- Shows the operator whether a circuit breaker's contacts are open or closed. While they are open, it also holds a close blocker down.
- Datum: the axis of a fixed 12 mm cross shaft, at the right face of the latch on it. Angles rise from forward.
- It turns on that shaft between latch and blocker, 32.5 mm apart.
- A 2 mm link, 25 to 27 mm right of the datum, drives it. The link's 4.2 mm eye lies 32 mm from the axis and moves from 110° to 138° as the contacts close.
- The blocker's arm is 5 mm thick and 7 mm wide. Open, it is held 48° below forward; closed, it rises to 20° below.
- The window is 13 to 25 mm right and 15 to 35 mm up, in a plate 88 mm forward.
- Two round bars cross the flag's plane on the way there: a 10 mm one, 39 mm forward and 14 mm up, and a 12 mm one, 71 mm forward and 6 mm down.
- It swings in about 35 ms, near arc chutes, so it mustn't feed a flame.
- 1,000 a year.

The flag has to join a pivot, a link, a blocker and a window that lie in different planes. One moulding in flame-retardant PC-ABS does that without joints, and is light enough to follow the quick swing.

- **Hub:** 32.1 mm long in the 32.5 mm gap, so it needs no other spacer.
- **Rim:** its 82 mm radius brings it within 6 mm of the window's plate. Turning 28° moves it 82 x 0.49 = 40 mm, twice the window's height, so open and closed show different parts of it. It is 12 mm wide, like the window. Its lower end is at -19° (angles with the contacts open): closed, that stands 82 x sin 9° = 13 mm up, 2 mm below the window. An end at -14° would stand 82 x sin 14° = 20 mm up and leave the window's lowest 5 mm empty. Bare, both parts would look alike, so its face is pad-printed, green above 4° and red below, with OPEN at 18° and CLOSED at -10°, which come to the window's middle. The colours meet 6 mm up when open and 43 mm up when closed, outside the window.
- **Link boss:** 6 mm deep, with a 4 mm hole for a pressed stud.
- **Finger:** 4 mm thick, it lies over 4.5 of the blocker's 5 mm. It only bears from above, so the blocker rises by itself when the flag turns away.
- **Moulding:** the web is 2.4 mm thick. The mould parts at its right face, and hub, finger and boss taper 0.6° away from it.

The part in FreeCAD (millimetres):

```python
"""Position flag, as it stands with the contacts open, when its finger holds the close blocker down.

The origin is on the shaft's axis in the middle of the latch, 6 mm left of the latch's right face. x points left, y forward, z up."""

import math
import FreeCAD as App
import Part
from FreeCAD import Vector

DRAFT, PLAY = 0.6, 0.2
MECH_X = 45
FLAG_X, FLAG_T, FLAG_R, FLAG_ARC, FLAG_ARM, FLAG_WINDOW = -31, 2.4, 82, (-19, 46), (32, 110), (-31, -19, 316, 336)
LATCH_T = 12
BLOCKER_X = 1.5 - MECH_X
BLOCKER, BLOCKER_T, BLOCKER_W, FLAG_SWING = (44, -20), 5, 7, 28  # BLOCKER: radius and angle at which the blocker's arm ends with the contacts shut


def polar(centre, radius, angle):
    return centre[0] + radius * math.cos(math.radians(angle)), centre[1] + radius * math.sin(math.radians(angle))


def heading(a, b):
    return math.degrees(math.atan2(b[1] - a[1], b[0] - a[0]))


def carried(pivot, angle, point):
    """A point of a lever that stands at that angle on its pivot."""
    return polar(pivot, math.hypot(*point), angle + heading((0, 0), point))


O = (0, 0)


def disc(x0, x1, d, centre=O, draft=DRAFT):
    """A round from x0 to x1, with diameter d at x0."""
    length = abs(x1 - x0)
    end_radius = d / 2 - length * math.tan(math.radians(draft))
    return Part.makeCone(d / 2, end_radius, length, Vector(x0, *centre), Vector(x1 - x0, 0, 0))


def outline(x, first, second):
    """Two arcs, each through three points in (y, z), and the lines that join them."""
    a, b = [Vector(x, *p) for p in first], [Vector(x, *p) for p in second]
    return Part.Wire([
        Part.Arc(*a).toShape(),
        Part.LineSegment(a[2], b[0]).toShape(),
        Part.Arc(*b).toShape(),
        Part.LineSegment(b[2], a[0]).toShape(),
    ])


def lever(x, a, radius_a, b, radius_b):
    """Two round ends and their tangents."""
    way, flare = heading(a, b), math.degrees(math.acos((radius_a - radius_b) / math.dist(a, b)))
    tail, tip = [polar(a, radius_a, way + t) for t in (flare, 180, -flare)], [polar(b, radius_b, way + t) for t in (-flare, 0, flare)]
    return outline(x, tail, tip)


def arm(a, radius_a, b, radius_b):
    """A lever as thick as the flag, with draft."""
    less = FLAG_T * math.tan(math.radians(DRAFT))
    return Part.makeLoft([
        lever(FLAG_X, a, radius_a, b, radius_b),
        lever(FLAG_X + FLAG_T, a, radius_a - less, b, radius_b - less),
    ], True, True)


def band(x, inner, outer, start, end):
    """Part of a ring about the origin."""
    out, back = [polar(O, outer, a) for a in (start, (start + end) / 2, end)], [polar(O, inner, a) for a in (end, (start + end) / 2, start)]
    return outline(x, out, back)


peg, ends, finger = polar(O, *FLAG_ARM), (BLOCKER_X + BLOCKER_T + PLAY, -LATCH_T / 2 - PLAY), carried(O, BLOCKER[1] - FLAG_SWING, (16, BLOCKER_W / 2 + 2))

hubs = [disc(FLAG_X, end, 17) for end in ends]
arms = [
    arm(O, 7, peg, 5),
    arm(O, 7, polar(O, FLAG_R - 4.5, FLAG_ARC[1] - 3), 4),
    arm(O, 7, finger, 3.5),
]
pins = [
    disc(FLAG_X, 2 - MECH_X, 4, finger),
    disc(FLAG_X, FLAG_X + 6, 8.4, peg),
]
# The rim's face is pad-printed: green with OPEN above 4 degrees, red with CLOSED below
rim = Part.makeLoft([
    band(x, FLAG_R - FLAG_T + less, FLAG_R - less, FLAG_ARC[0] + less, FLAG_ARC[1] - less)
    for x, less in ((FLAG_X, 0), (FLAG_WINDOW[1], 0.2))
], True)
part = hubs[0].multiFuse(hubs[1:] + arms + pins + [rim]).removeSplitter()

for end in ends:
    part = part.cut(disc(FLAG_X, end, 12.1, draft=-DRAFT))
part = part.cut(disc(FLAG_X, FLAG_X + 6, 4, peg))

result = part.removeSplitter()
Part.show(result)
```
